Please design the joint between the hot floor and the clear cover of a mug-top Stirling engine. It holds the two together for life and keeps the air in.

Take the floor's upper face and centre as datum. The floor is an anodised aluminium disc, 100 mm across, at up to 90 °C. The cover is acrylic. Its flat rim is 100 mm outside, and a lip of 92 mm outside diameter hangs 0.8 mm below that rim. The lip must not touch the floor, and the rim may sit at most 1.5 mm above it.

From cold to hot, the two edges can move 0.16 mm against each other. Inside pressure reaches 4 kPa. A 20 N sideways push on the engine's top, with the floor held, puts 1.5 Nm on the joint. It is in plain sight. Quantity: 20,000 a year.

The edges slide 0.16 mm against each other, so a thin rigid glue line would be strained hard. A soft layer 1 mm thick shears by only 16%. I use clear double-sided acrylic foam tape, which seals by sticking and needs no clamps or screws.

The thickness also leaves 0.2 mm between the cover's lip and the floor. The bore is 92.4 mm, 0.2 mm clear of the lip all round, so the lip centres the ring as it is laid. The outside follows the two 100 mm edges.

That leaves a band 3.8 mm wide, or 1,148 mm². Pressure pulls on it with 27 N, or 0.023 MPa, and the push adds 1,510 Nmm / 26,600 mm³ = 0.057 MPa. Both are low for such a tape, but the bond must be tested at 90 °C.

A flat ring can be cut from sheet on a steel-rule die.

The model, in FreeCAD:

```python
"""Seal."""

import FreeCAD as App
import Part
from FreeCAD import Vector

BASE_D = 100
SEAL_T = 1  # clear double-sided acrylic foam tape, which gives as the plate and the cover warm
CHAMBER_D = 90
FENCE_W = 1
SEAL_BORE = CHAMBER_D + 2 * FENCE_W + 0.4

result = Part.makeCylinder(BASE_D / 2, SEAL_T).cut(
    Part.makeCylinder(SEAL_BORE / 2, SEAL_T)
)
Part.show(result)
```
